Once a motor spindle's rotor is assembled, the fitter has to correct unbalance at its rear end, in small steps all round, and this part gives him the place to do it. It sits on the rotor sleeve's ground 50 mm seat, which runs on 14 mm beyond the rotor's cage, and it turns with it at up to 11,900 rpm without ever shifting. The rotor goes in through a 70 mm stator bore.

The ring must grip at full speed with nothing that could work loose, so it is shrunk on. Its bore is 49.96 on the 50 seat. At 11,900 rpm the bore opens by only about 0.003 mm, so nearly all of the 0.04 interference stays.

It is turned from C45, 68 across, which passes the stator bore with 1 mm to spare all round. At 12 mm long it leaves 2 mm to the cage.

Eight radial M4 holes, every 45 degrees, take set screws on the light side. The thread is 4.5 deep and the core hole 6.6, in a wall of 9. That leaves 2.4 mm of steel below, so no screw can press on the sleeve.

CAD program (CadQuery, mm):

```python
"""Balance ring. Heights count from the spindle's nose face; the rotor's rear end is up."""

import cadquery as cq

EDGE = 0.5  # break on turned edges

ROTOR_SHRINK = 0.04
ROTOR_BORE = 50
ROTOR_TOP = 274
BALANCE_D, BALANCE_Z, BALANCE_H = 68, ROTOR_TOP - 12, 12  # the rotor's upper balancing plane

# balancing screws: M4, tapped radially
SCREW_D, SCREW_PITCH, SCREW_DEPTH = 4, 0.7, 4.5

ring = (
    cq.Workplane("XY", origin=(0, 0, BALANCE_Z))
    .circle(BALANCE_D / 2)
    .circle((ROTOR_BORE - ROTOR_SHRINK) / 2)
    .extrude(BALANCE_H)
    .faces("|Z")
    .edges()
    .chamfer(EDGE)
)

# a blind thread has three pitches of core hole under it
screw_hole = (
    cq.Workplane("YZ", origin=(BALANCE_D / 2, 0, BALANCE_Z + BALANCE_H / 2))
    .circle(SCREW_D / 2)
    .extrude(-SCREW_DEPTH)
    .moveTo(0, 0)
    .circle((SCREW_D - SCREW_PITCH) / 2)
    .extrude(-(SCREW_DEPTH + 3 * SCREW_PITCH))
)

for angle in range(0, 360, 45):
    ring = ring.cut(screw_hole.rotate((0, 0, 0), (0, 0, 1), angle))

result = ring
```
